To set a robot's last axis to zero, a sprung gauge must drop into a notch on the rim of the turning tool flange. This part holds that gauge on the wrist housing. Measured from the wrist centre along the flange's axis, the housing has a flat at 105 mm, 71.3 mm off that axis, with two M4 threads side by side, 10 mm apart. The notch lies at 160 mm, on a rim of 62.5 mm radius. Between them is a reducer of 71 mm radius that the part must clear. The gauge is an M10 cartridge, 14 mm long, that screws in square to the rim and stands 2 mm off it. The only force is the push of its pin, but the setting has to repeat after years of splashing water and dust. We make 800 robots a year.

The flat already lies 0.3 mm outside the reducer, so a straight bar can reach over it with no bend that might vary from piece to piece. I laser-cut it from 8 mm S235, 70 mm long and 22 mm wide with rounded corners, and finish the holes in a jig.

The M10 thread is 55 mm ahead of the two screws, right over the notch. With the bar at 71.3 to 79.3 mm from the axis, a cartridge 2 mm off the rim has about 7 mm of thread in it and ends just below the outer face.

Two countersunk M4 screws hold the other end. Their cones centre the bar only roughly as they tighten: they're 10 mm apart, so 0.05 mm of play at each, in opposite directions, can swing the gauge, 55 mm ahead, by 0.55 mm. That is half a degree at the rim, so the bar doesn't return to the same place if it's removed. It should stay on; if it has been off, the gauge must be matched to a known zero of the axis again before anyone relies on it. The pin's light push hardly bends an 8 mm bar. It's painted against the wet.

The part in CadQuery (millimetres):

```python
"""Gauge holder."""

import cadquery as cq

FLANGE_OUT = 170
GAUGE_D = 10
CLEAR = {3: 3.4, 4: 4.5, 5: 5.5, 6: 6.6, 8: 9, 10: 11, 12: 13.5, 16: 17.5, 20: 22}
HOLDER, HOLDER_X = (70, 22, 8), 105  # the gauge holder of A6
FLANGE_THICK = 18
GAUGE_X = FLANGE_OUT - FLANGE_THICK / 2 - 1
HOLDER_TAPS = [(0, 5), (0, -5)]


def make_gauge_holder():
    """Brings the gauge of A6, the robot's last axis, over the tool flange's rim.

    The origin lies on the housing's flat, midway between the two M4 screws and 105 mm ahead of the wrist centre.
    x runs toward the flange, and z away from the flange's axis.
    """
    return (
        cq.Workplane("XY", origin=(HOLDER[0] / 2 - 7, 0, 0))
        .box(*HOLDER, centered=(True, True, False))
        .edges("|Z")
        .fillet(4)
        .faces(">Z")
        .workplane(origin=(0, 0, 0))
        .pushPoints(HOLDER_TAPS)
        .cskHole(CLEAR[4], 9, 90)
        .faces(">Z")
        .workplane(origin=(0, 0, 0))
        .pushPoints([(GAUGE_X - HOLDER_X, 0)])
        .hole(GAUGE_D)
    )


result = make_gauge_holder()
```
